- Drives the last wheel of a servo's gear train, and carries the wheel that drives it.
- Datum: the pinion's lower end, where it rests on another turning gear. Heights in mm.
- Driven wheel: 32 teeth, module 0.5, 20°, shift −0.4, axis 10.75 away, face at 0 to 3.8.
- Carried wheel: bore 5.5, width 2, underside at 4.25. It must not slip.
- Turns on a fixed 1.99 pin. A bush flange limits it at 6.65; 0.15 of end float is wanted.
- 0.46 N m at stall, both directions, about 225 rpm, in grease.
- 20,000 a year.

The centre distance fixes 11 teeth. A shift of +0.4 keeps so small a pinion from being undercut and matches the wheel's −0.4. Tooth force is 0.46 N m / 2.75 mm = 167 N. Over 3.8 mm of module 0.5, with a form factor near 0.3, that is about 290 MPa, so the steel is case-hardened.

The blank is turned and reamed in one holding and hobbed over its whole length. The upper 2.25 mm is then ground down to a 5.525 mm stub. The tooth gaps run on through it, so its lands bite into the carried wheel like a knurl, with 0.025 mm of interference. The shoulder left at 4.25 mm sets the wheel's height.

The stub stands 0.25 mm proud of the wheel, so only its small end face can rub on the bush. Overall length is 6.5 mm, which leaves the float. The bore is 2 mm, for 0.01 mm of play on the pin. Pressing the wheel on closes the reamed bore by about 0.005 mm, half of that play, so it is honed to 2 mm after the press.

The model, in OpenSCAD:

```openscad
// Third pinion, drawn upside down: z = 0 is the stub's end, 6.5 mm above the brief's datum, and z runs down from there.

$fn = 96;
eps = 0.01;

SHIFT = 0.4;
BACKLASH = 0.01;
PRESSURE_ANGLE = 20;
ROOT_ROUND = 0.5;
THIRD_PINION = [0.5, 11, SHIFT, BACKLASH];  // module, teeth, shift, backlash

function tip_d(gear) = gear[0] * (gear[1] + 2 + 2 * gear[2]);

PIN_BORE = 2;
METAL_PRESS = 0.025;
BREAK = 0.1;
FACE_GAP = 0.45;  // between gears that overlap without meshing: three times their end float
THIRD_SEAT_D = 5.5;
THIRD_STUB_L = 2.25;
OUTPUT_B = 3.8;
THIRD_PINION_B = OUTPUT_B + FACE_GAP;
ARC_STEPS = 16;

function polar(radius, angle) = radius * [cos(angle), sin(angle)];

// points of the arc from a through b to c, without c itself
function arc(a, b, c) =
    let (
        u = b - a,
        v = c - b,
        chord = c - a,
        turn = atan2(u.x * v.y - u.y * v.x, u * v),  // half the arc's sweep
        heading = atan2(chord.y, chord.x) - turn
    )
    [for (i = [0 : ARC_STEPS - 1])
        let (t = turn * i / ARC_STEPS)
        a + polar(norm(chord) * sin(t) / sin(turn), heading + t)];

// Spur teeth with round roots, one of them on +x.
module teeth_outline(gear) {
    // each involute flank is drawn as one arc through three of its points
    m = gear[0];
    z = gear[1];
    shift = gear[2];
    backlash = gear[3];
    pitch_r = m * z / 2;
    tip_r = tip_d(gear) / 2;
    base_r = pitch_r * cos(PRESSURE_ANGLE);
    root_r = tip_r - 2.25 * m;
    flank_r = max(base_r, root_r + ROOT_ROUND * m);
    middle_r = 0.6 * flank_r + 0.4 * tip_r;
    thickness = m * (PI / 2 + 2 * shift * tan(PRESSURE_ANGLE)) - backlash;

    // half a tooth's angle at radius r
    function half(r) =
        let (roll = acos(base_r / r))
        (thickness / (2 * pitch_r) + tan(PRESSURE_ANGLE) - tan(roll)) * 180 / PI - PRESSURE_ANGLE + roll;

    step = 360 / z;
    flank_a = half(flank_r);
    middle_a = half(middle_r);
    tip_a = half(tip_r);

    polygon([
        for (k = [0 : z - 1])
            let (middle = k * step)
            each concat(
                arc(polar(flank_r, middle - flank_a), polar(middle_r, middle - middle_a), polar(tip_r, middle - tip_a)),
                arc(polar(tip_r, middle - tip_a), polar(tip_r, middle), polar(tip_r, middle + tip_a)),
                arc(polar(tip_r, middle + tip_a), polar(middle_r, middle + middle_a), polar(flank_r, middle + flank_a)),
                arc(polar(flank_r, middle + flank_a), polar(root_r, middle + step / 2), polar(flank_r, middle + step - flank_a))
            )
    ]);
}

gear = THIRD_PINION;
stub_d = THIRD_SEAT_D + METAL_PRESS;
stub_l = THIRD_STUB_L;
width = THIRD_PINION_B;
bore = PIN_BORE;

stub_r = stub_d / 2;
length = stub_l + width;

// what is turned off the teeth to leave the stub
module stub_cutter() {
    rotate_extrude()
        polygon([
            [stub_r - BREAK - eps, -eps],
            [tip_d(gear), -eps],
            [tip_d(gear), stub_l],
            [stub_r, stub_l],
            [stub_r, BREAK]
        ]);
}

// through bore, chamfered at both ends
module bore_cutter() {
    rotate_extrude()
        polygon([
            [0, -eps],
            [bore / 2 + BREAK + eps, -eps],
            [bore / 2, BREAK],
            [bore / 2, length - BREAK],
            [bore / 2 + BREAK + eps, length + eps],
            [0, length + eps]
        ]);
}

difference() {
    linear_extrude(height = length)
        teeth_outline(gear);
    stub_cutter();
    bore_cutter();
}
```
